The control console of a glue machine needs a front door; mains wiring sits behind it, with every live part covered against fingers (IP20), so the door may open without a tool. Sixty a year.

The opening is 284 mm wide and 549 mm high, in 1.5 mm sheet, and the door should lie flush in it. Take the opening's left edge and the console's front face as datum. The door turns on two 5 mm shoulder pins, one from above and one from below, 13 mm in from that edge and 10 mm behind the face. A 60 N magnet catch touches its back at the top, 252 mm from the same edge; its body begins 22 mm behind the face. The door must open past 90 degrees. It takes a snap-in pull with a cut-out of 106 × 34 mm, 16 mm deep, and an M4 earth stud near the pivot side, because a loose live wire could touch it.

An earthed metal door that a magnet can hold means steel: DC01, 1.2 mm thick, laser-cut, bent and powder coated. At 280 × 545 mm it leaves 2 mm all round.

All four edges fold back 18 mm. The top and bottom flanges carry the pivots directly, in 5.3 mm holes 11 mm from the edge and 10 mm behind the face, so no hinge shows or needs welding. The flanges also hide the pull's 16 mm depth and clear the catch body by 4 mm.

The pull stands upright near the free edge, about halfway up. It is 245 mm from the pivots and the magnet 239 mm, so opening takes about 59 N. A 4 mm hole in the lower flange, 39 mm from the pivot, takes the earth stud where its lead moves least.

The part in FreeCAD (millimetres):

```python
"""Door. x = 0 is its middle, and the opening's left edge lies at x = -142; y = 0 is the console's front face, z = 0 the door's lower edge."""

import math
import FreeCAD as App
import Part
from FreeCAD import Vector

SHEET = 1.2
PANEL_FLANGE = 18
HANDLE_CUT = (106, 34)
DOOR = (280, 545)
PIVOT = (11, 10)
DOOR_HANDLE = (116, 266)
DOOR_EARTH = (-90, 11)


def trough(wide, y0, y1, r, z0, z1):
    """A bar along z, centred on x = 0, with its two edges at y0 rounded."""
    x = wide / 2
    m = r * (1 - math.sqrt(0.5))
    a, b = Vector(-x, y1, z0), Vector(-x, y0 + r, z0)
    c, d = Vector(-x + r, y0, z0), Vector(x - r, y0, z0)
    e, f = Vector(x, y0 + r, z0), Vector(x, y1, z0)
    wire = Part.Wire([
        Part.LineSegment(a, b).toShape(),
        Part.Arc(b, Vector(-x + m, y0 + m, z0), c).toShape(),
        Part.LineSegment(c, d).toShape(),
        Part.Arc(d, Vector(x - m, y0 + m, z0), e).toShape(),
        Part.LineSegment(e, f).toShape(),
        Part.LineSegment(f, a).toShape(),
    ])
    return Part.Face(wire).extrude(Vector(0, 0, z1 - z0))


def folded(wide, deep, t, r, z0, z1):
    """A sheet along z with two edges folded back, with bends of inner radius r."""
    outer = trough(wide, 0, deep, r + t, z0, z1)
    inner = trough(wide - 2 * t, t, deep, r, z0, z1)
    return outer.cut(inner)


def pan(wide, high, deep, t, r=None):
    """A sheet facing -y with all four edges folded back; it stands on z = 0."""
    r = r or t
    bend = t + r
    sides = folded(wide, deep, t, r, bend, high - bend)
    ends = folded(high, deep, t, r, bend - wide / 2, wide / 2 - bend)
    ends = ends.rotated(Vector(0, 0, 0), Vector(0, 1, 0), 90).translated(Vector(0, 0, high / 2))
    return sides.fuse(ends).removeSplitter()


def handle_cut(x, z, wide, high):
    return Part.makeBox(wide, SHEET, high, Vector(x - wide / 2, 0, z - high / 2))


PIVOT_X = PIVOT[0] - DOOR[0] / 2

part = pan(*DOOR, PANEL_FLANGE, SHEET)
part = part.cut(handle_cut(*DOOR_HANDLE, *HANDLE_CUT[::-1]))
part = part.cut(Part.makeCylinder(5.3 / 2, DOOR[1], Vector(PIVOT_X, PIVOT[1], 0)))
part = part.cut(Part.makeCylinder(4 / 2, SHEET, Vector(*DOOR_EARTH, 0)))

result = part
Part.show(result)
```
